Each leg joint of a walking robot has a motor drive with a round circuit board on its rear face. The board needs a cover that takes knocks and lets the leads in.

Datum: the centre of the drive's rear face, z pointing away from it.
1. The board is 65 mm across and 1.6 mm thick and lies on z = 0. Keep 7 mm free above it.
2. Two sockets at x = ±9 look along +y. Plugs and fingers need an opening 34 mm wide from y = 10 outwards.
3. The rear face has four M2.5 screw holes on a 75 mm circle, at 45° to the axes.
4. The smallest drive goes through an 81 mm bore with the cover on.
5. On some drives another cover lies above the face: at the knee by 13.5 mm, and at the lower ankle drive by only about 11.3 mm where the shin's cover curves in, 34 mm from the centre.
6. A lead clip with a 10 mm square pad may be glued to the middle.
7. Yearly need: 2,400.

A round cup over a round board suits the lathe, so I turn it from 6061, then mill the window, drill the screw holes and anodise it. No die is needed.

The bore is 66.5 mm, which leaves 0.75 mm round the board. Wall and roof are 1.5 mm thick, and the cup is 11 mm high. That leaves 7.9 mm above the board and keeps clear of the covers outside: by 2.5 mm at the knee, but by only about 0.3 mm at the lower ankle drive. There the drive and the cover are both fixed to the shin, so they do not rub, but a knock can press the cover against the cup.

The flange is 80 mm across and 3 mm thick. On the 75 mm circle a 4.5 mm screw head just fits: it clears the cup's wall by 0.5 mm and stays inside the rim.

The window is 38 mm wide and runs from y = 7 out through the wall, so plugs go in from the side. It stops short of the middle to leave a seat for the clip. The opening is not sealed, so dust can get in.

CAD program (CadQuery, mm):

```python
"""Leg drive cap."""

import cadquery as cq

CLEAR = {2: 2.4, 2.5: 2.9, 3: 3.4, 4: 4.5, 5: 5.5, 6: 6.6, 8: 9}

CAP_D, CAP_H, CAP_FLANGE = 80, 11, 3
CAP_SCREWS_D, CAP_SCREWS = 75, 4
BOARD_T, LEG_BOARD_D = 1.6, 65

bore = LEG_BOARD_D + 1.5

part = (
    cq.Workplane("XZ")
    .polyline([
        (bore / 2, 0),
        (CAP_D / 2, 0),
        (CAP_D / 2, CAP_FLANGE),
        ((bore + 3) / 2, CAP_FLANGE),
        ((bore + 3) / 2, CAP_H - 1),
        ((bore + 1) / 2, CAP_H),
        (0, CAP_H),
        (0, CAP_H - 1.5),
        (bore / 2, CAP_H - 1.5),
    ])
    .close()
    .revolve(360, (0, 0), (0, 1))
)

window = (
    cq.Workplane("XY", origin=(0, (7 + 50) / 2, BOARD_T))
    .rect(2 * 19, 50 - 7)
    .extrude(CAP_H - BOARD_T)
    .edges("|Z")
    .fillet(3.5)
)

# The bolt circle straddles the x axis.
screw_holes = (
    cq.Workplane("XY")
    .polarArray(CAP_SCREWS_D / 2, 180 / CAP_SCREWS, 360, CAP_SCREWS)
    .circle(CLEAR[2.5] / 2)
    .extrude(CAP_H)
)

result = part.cut(window).cut(screw_holes)
```
